Design the cap that closes the outer belt wheel of a tracked robot against stones and keeps it on its shaft. Take the end face of the wheel's hub as zero, outward positive. The shaft is a hexagon, 12 mm across flats. The wheel's rim face stands at 5 mm and reaches 68.2 mm radius. Around it the rubber belt's inner surface runs at 68.5 mm radius. A 2.5 mm spring clip through the shaft has its near side at 9.05 mm, and is pulled by hand to change a track. When the robot slides sideways onto one wheel, about 160 N pushes the wheel outward against the clip. Mud, water and -20 to +50 °C are normal. Yearly need: 600.

The side push should go straight from wheel to clip, so the cap has a solid hub, 9 mm long, that fills the space between them with 0.05 mm to spare. A hexagon, 12.15 mm at its narrowest, lets it slide on by hand and turn with the wheel.

From the hub a flat disc, 2.2 mm thick, spreads to 135 mm across. That leaves 1 mm to the belt all round. A shallow lip at the edge ends at 5.2 mm, 0.2 mm off the wheel's rim. It keeps stones out, yet the hub seats first.

At 600 a year a simple two-part mould pays. Glass-filled nylon is stiff enough for so thin a disc and takes knocks in the cold. The hub's wall at the hexagon's corners is 2.1 to 2.4 mm, close to the disc's, so the part cools evenly. The outer edge is rounded by 2 mm.

The hexagon widens from 12.15 mm at the outer face to 12.3 mm at the wheel, half a degree a side. If it were straight for all its 9 mm, the nylon would shrink onto the core and scuff as it comes off.

The model, in CadQuery:

```python
"""Hub cap."""

import math
import cadquery as cq

HEX_AF = 12
HEX_HOLE = HEX_AF + 0.15
HUB_CAP_D = 135

r = HUB_CAP_D / 2
cap = (
    cq.Workplane("XZ")
    .polyline([(0, 0), (9.2, 0), (9.4, 6.8), (r - 2.3, 6.8), (r - 2.2, 5.2), (r, 5.2), (r - 0.05, 9), (0, 9)])
    .close()
    .revolve(360, (0, 0, 0), (0, 1, 0))
)
cap = cap.edges("%CIRCLE").edges(cq.selectors.RadiusNthSelector(1)).fillet(0.8)
cap = cap.faces(">Z").edges("%CIRCLE").fillet(2)

# it narrows to HEX_HOLE at the outer face, and so leaves its core
hexagon = cq.Workplane("XY").polygon(6, (HEX_HOLE + 0.15) / math.cos(math.pi / 6)).extrude(9, taper=0.48)

result = cap.cut(hexagon)
```
